Design the shaft that carries a small propeller and its gear. Heights run up from the underside of the lower bearing.

Two ball bearings, 2 mm bore and 2.5 mm wide, sit at 0 and 10.8. Their inner rings are 3.0 mm outside; nothing that turns may touch the outer rings. The gear's hub fills 13.3 to 18.7 and the propeller's hub 19.0 to 28.8. Both are plastic, with 1.94 mm bores and a driving flat 0.72 mm from the axis. A 1.2 mm screw crosses the propeller's hub at 26.6, square to the flat. A floor lies 2.2 mm below the lower bearing.

The propeller pulls upward with 1.2 N and takes up to 0.018 N m at 5,600 rpm. The shaft goes in from below. Yearly need: 400,000.

The propeller's pull is upward, so a head under the lower bearing can hold the shaft without a clip or groove. Heading forms it from drawn wire in one blow, which suits 400,000 a year. The shaft is then cross-drilled, hardened and ground, in stainless steel 420.

The head is 2.9 mm across, inside the 3.0 mm inner ring, and 0.7 mm thick, which leaves 1.5 mm to the floor. The shank is 1.98 mm. It slides through both bearings, where retaining compound fixes it, and is a press fit in the 1.94 mm plastic bores.

A flat 0.75 mm from the axis drives both hubs. It starts at 13.3, above the upper bearing, so both bearings sit on a full round. The 1.3 mm cross hole clears the locking screw. The torque passes between the two hubs, where the flat leaves 1.74 mm: at most about 16 x 18 / (π x 1.74³) = 17 MPa. The cross hole raises this locally, but hardened steel has ample reserve.

The part in build123d (millimetres):

```python
"""Rotor shaft. Here z counts from 3.2 mm below the underside of the lower bearing."""

import math
from build123d import *

DRAFT = 1.0
RIB_DRAFT = 0.7
SHAFT_D, SHAFT_Z, SHAFT_HEAD, SHAFT_PLAY, SHAFT_FLAT, CROSS_HOLE = 2.0, (2.5, 31.8), 2.9, 0.02, 0.75, 1.3
BEARING_W = 2.5
BEARING_Z = (3.2, 14.0)
HUB_Z = 25.4
HUB_PLATE = 2.2
HUB_GAP = 4.4
BLADE_Z = HUB_Z + HUB_PLATE + HUB_GAP / 2


def outline(points, z=0.0, grow=0.0):
    """A closed outline through corners (x, y) or (x, y, radius), anticlockwise, moved outward by grow."""
    corners, edges, ends = [Vector(p[0], p[1], z) for p in points], [], []
    for k, p in enumerate(points):
        a, b = (corners[k] - corners[k - 1]).normalized(), (corners[(k + 1) % len(points)] - corners[k]).normalized()
        turn = math.atan2(a.cross(b).Z, a.dot(b))
        out = (Vector(a.Y, -a.X) + Vector(b.Y, -b.X)).normalized()
        tip, side = corners[k] + out * (grow / math.cos(turn / 2)), math.copysign(1, turn)
        r = max(p[2] + side * grow, 0.1) if len(p) > 2 and p[2] else 0
        leg = r * abs(math.tan(turn / 2))
        ends.append((tip - a * leg, tip - out * (side * r * (1 / math.cos(turn / 2) - 1)), tip + b * leg, r))
    for k, (start, middle, end, r) in enumerate(ends):
        edges += [Edge.make_three_point_arc(start, middle, end)] if r else []
        edges.append(Edge.make_line(end, ends[(k + 1) % len(ends)][0]))
    return Wire(edges)


def rect(x0, x1, y0, y1, r=0):
    (x0, x1), (y0, y1) = sorted((x0, x1)), sorted((y0, y1))
    return [(x0, y0, r), (x1, y0, r), (x1, y1, r), (x0, y1, r)]


def slab(points, z0, z1, draft=DRAFT, grow=0.0, on=Plane.XY):
    """An outline raised from z0 to z1; it narrows toward z1 by the draft."""
    less = abs(z1 - z0) * math.tan(math.radians(draft))
    return Solid.make_loft([outline(points, z0, grow), outline(points, z1, grow - less)], ruled=True).transform_shape(on.reverse_transform)


def peg(d, z0, z1, at=(0, 0), draft=RIB_DRAFT, on=Plane.XY):
    """A round boss or hole of diameter d at z0; it narrows toward z1 by the draft."""
    base = Plane(on.from_local_coords((at[0], at[1], z0)), on.x_dir, on.z_dir * math.copysign(1, z1 - z0))
    h = abs(z1 - z0)
    return Solid.make_cone(d / 2, d / 2 - h * math.tan(math.radians(draft)), h, base) if draft else Solid.make_cylinder(d / 2, h, base)


def turned(profile, at=(0, 0, 0), on=Plane.XY, start=0):
    """A profile of corners (r, z) or (r, z, radius), revolved."""
    solid = Solid.revolve(Face(outline(profile)).rotate(Axis.X, 90).rotate(Axis.Z, start), 360, Axis.Z).translate(at)
    return solid.transform_shape(on.reverse_transform)


def shaft_profile(d):
    """A headed pin of diameter d; the head takes the rotor's thrust under the lower bearing."""
    (z0, z1), r = SHAFT_Z, d / 2
    return [(0, z0), (SHAFT_HEAD / 2 - 0.2, z0), (SHAFT_HEAD / 2, z0 + 0.2), (SHAFT_HEAD / 2, BEARING_Z[0]), (r, BEARING_Z[0]), (r, z1 - 0.3), (r - 0.3, z1),
            (0, z1)]


with BuildPart() as shaft:
    add(turned(shaft_profile(SHAFT_D - SHAFT_PLAY), start=90))  # it slides through the bearings, and retaining compound fixes it
    add(slab(rect(SHAFT_FLAT, 2, -2, 2), BEARING_Z[1] + BEARING_W, SHAFT_Z[1] + 1, 0), mode=Mode.SUBTRACT)
    add(peg(CROSS_HOLE, -3, 3, (0, BLADE_Z), 0, Plane.YZ), mode=Mode.SUBTRACT)

result = shaft.part
```
